Inside a gearbox of 12 x 10 mm section, a wall is needed between the front and rear gear bays. Positions are in mm from the output axis, x along the 12 mm side. On the axis it carries the output shaft's 1.07 mm tail, which turns at 100 rpm and pushes sideways with up to 15 N as it turns. The tail ends flush with the wall's rear face, with a 0.1 mm chamfer. Two posts of 2.07 mm pass through at (3.7, −3.2) and (−3.7, 3.2); a 2.7 mm shoulder on each and a 2.8 mm sleeve clamp the wall. The end of a 0.765 mm gear pin needs support at (−0.26, 2.76). A turning pinion, 2.22 mm across, passes through at (3.02, 1.96). A mounting bracket grips the outer edges. Make 100,000 a year.

The plate is also a bearing, so it is brass, C260, which runs well against a hardened shaft in grease. At 0.8 mm thickness, less the tail's 0.1 mm chamfer, the tail presses with 15 / (1.07 × 0.7) = 20 MPa, modest at 100 rpm, and no separate bush is needed.

It is pierced and blanked, then its holes are drilled and reamed in one jig, because their spacing sets the gear centres. The tail's hole is 1.1 mm, the posts' 2.1 mm and the pin's 0.8 mm. The pin only rests there, so that hole is a slip fit and the plate drops on over the gears.

For the passing pinion one corner is cut away, from x = 1.5 and y = 0.5 outward, which leaves at least 0.35 mm round its teeth. The cut's inner corner has a 1.2 mm radius. The other edges keep the full 12 x 10 outline for the bracket, with corners of 0.8 mm radius.

The part in FreeCAD (millimetres):

```python
"""Middle plate."""

import math
import FreeCAD as App
import Part
from FreeCAD import Vector

BODY_W = 12
BODY_T = 10
PLATE_T = 0.8
PLATE_R = 0.8
CUTAWAY = (1.5, 0.5)  # inner corner of the middle plate's cut-away
POSTS = [(3.7, -3.2), (-3.7, 3.2)]
POST_HOLE = 2.1
TAIL_HOLE = 1.1  # for the output shaft's tail
MODULE = 0.15
PINION_TEETH = {"motor": 12, "first": 11, "second": 12, "third": 13, "fourth": 12}
WHEEL_TEETH = {"first": 25, "second": 34, "third": 36, "fourth": 34, "output": 35}
SHORT_PIN_BORE = 0.8
PIN_ANGLE = 33


def polar(r, angle):
    return r * math.cos(math.radians(angle)), r * math.sin(math.radians(angle))


def centres(pinion, wheel):
    return MODULE * (PINION_TEETH[pinion] + WHEEL_TEETH[wheel]) / 2


LONG_PIN_R = centres("second", "third")
SHORT_PIN_R = centres("motor", "first")
PIN_SPREAD = math.degrees(math.acos((LONG_PIN_R**2 + SHORT_PIN_R**2 - centres("first", "second")**2) / (2 * LONG_PIN_R * SHORT_PIN_R)))
SHORT_PIN = polar(SHORT_PIN_R, PIN_ANGLE + PIN_SPREAD)


def plate_corners():
    """A plate's outline, as corners with their radii."""
    x, y, r = BODY_W / 2, BODY_T / 2, PLATE_R
    corner = [(x, CUTAWAY[1], r), (*CUTAWAY, 1.2), (CUTAWAY[0], y, r)]
    return [(-x, -y, r), (x, -y, r), *corner, (-x, y, r)]


def rounded_outline(corners):
    """A face with square corners, each rounded to its radius."""
    points = [Vector(x, y, 0) for x, y, r in corners]
    arcs = []
    for i, (x, y, r) in enumerate(corners):
        p = points[i]
        to_last = (points[i - 1] - p).normalize()
        to_next = (points[(i + 1) % len(points)] - p).normalize()
        middle = p + (to_last + to_next) * (r * (1 - math.sqrt(0.5)))
        arcs.append((p + to_last * r, middle, p + to_next * r))
    edges = []
    for i, (start, middle, end) in enumerate(arcs):
        edges.append(Part.Arc(start, middle, end).toShape())
        edges.append(Part.LineSegment(end, arcs[(i + 1) % len(arcs)][0]).toShape())
    return Part.Face(Part.Wire(edges))


def hole(x, y, diameter):
    return Part.makeCylinder(diameter / 2, PLATE_T + 2, Vector(x, y, -1))


plate = rounded_outline(plate_corners()).extrude(Vector(0, 0, PLATE_T))
plate = plate.cut(hole(0, 0, TAIL_HOLE))
for x, y in POSTS:
    plate = plate.cut(hole(x, y, POST_HOLE))
plate = plate.cut(hole(*SHORT_PIN, SHORT_PIN_BORE))

result = plate
Part.show(result)
```
